This part keeps water out between a robot's deck and the removable plate over its electronics. The joint must meet IP65 beside a fire hose, be opened often for service, and stand warmth from a nearby fire.

All positions are from the centre of the opening. The opening is 298 mm along the robot and 296 across, with 10 mm corners. The plate above is 346 x 344, with 14 mm corners. Both faces are flat, painted aluminium. Twelve M5 screws pull the plate down: at x = ±161 and ±54 with y = ±160, and at x = ±161 with y = ±70. Their nuts are pressed into the deck from below and have closed ends. Round each screw lies a loose metal ring of 12 mm outside diameter and 2 mm height, which fixes the gap. We build 20 robots a year.

The gap is fixed at 2 mm, so the free thickness decides the squeeze. Foam sheet of 3 mm is pressed by a third: enough to follow a slightly wavy sheet, and gentle enough for the plate. Closed-cell silicone foam suits the heat and recovers after repeated opening.

The frame fills the whole overlap, 24 mm wide, from the edge of the opening to the edge of the plate. It is cut by laser in one piece, so there is no joint at a corner to leak, and 20 a year need no cutting die.

Each screw has a 12.6 mm hole, 0.3 mm clear all round its ring, so no foam gets caught under the metal. The screws lie in the middle of the band. That leaves 5.7 mm of foam inside and outside each hole along the sides, and 4.9 mm outside the corner holes. Water that comes down a screw stays out of the hull: the inner strip is unbroken, and the nut's closed end stops what follows the thread.

The part in CadQuery (millimetres):

```python
"""Service gasket."""

import cadquery as cq


def grid(xs, ys):
    return [(x, y) for x in xs for y in ys]


GASKET_T = 3
STOP_HOLE = 12.6
HATCH_LAP = 24
HATCH_R = 14
SERVICE = (346, 344)
SERVICE_SCREWS = grid((-161, -54, 54, 161), (-160, 160)) + grid((-161, 161), (-70, 70))


def hatch_face(size, lap=0):
    """A hatch's outline or, less its lap, the opening under it."""
    return (
        cq.Sketch()
        .rect(size[0] - 2 * lap, size[1] - 2 * lap)
        .vertices()
        .fillet(10 if lap else HATCH_R)
        .reset()
    )


size = SERVICE
screws = SERVICE_SCREWS

opening = cq.Workplane("XY").placeSketch(hatch_face(size, HATCH_LAP)).extrude(GASKET_T)

gasket = (
    cq.Workplane("XY")
    .placeSketch(hatch_face(size))
    .extrude(GASKET_T)
    .cut(opening)
    .faces(">Z")
    .workplane(origin=(0, 0, GASKET_T))
    .pushPoints(screws)
    .hole(STOP_HOLE)
)

result = gasket
```
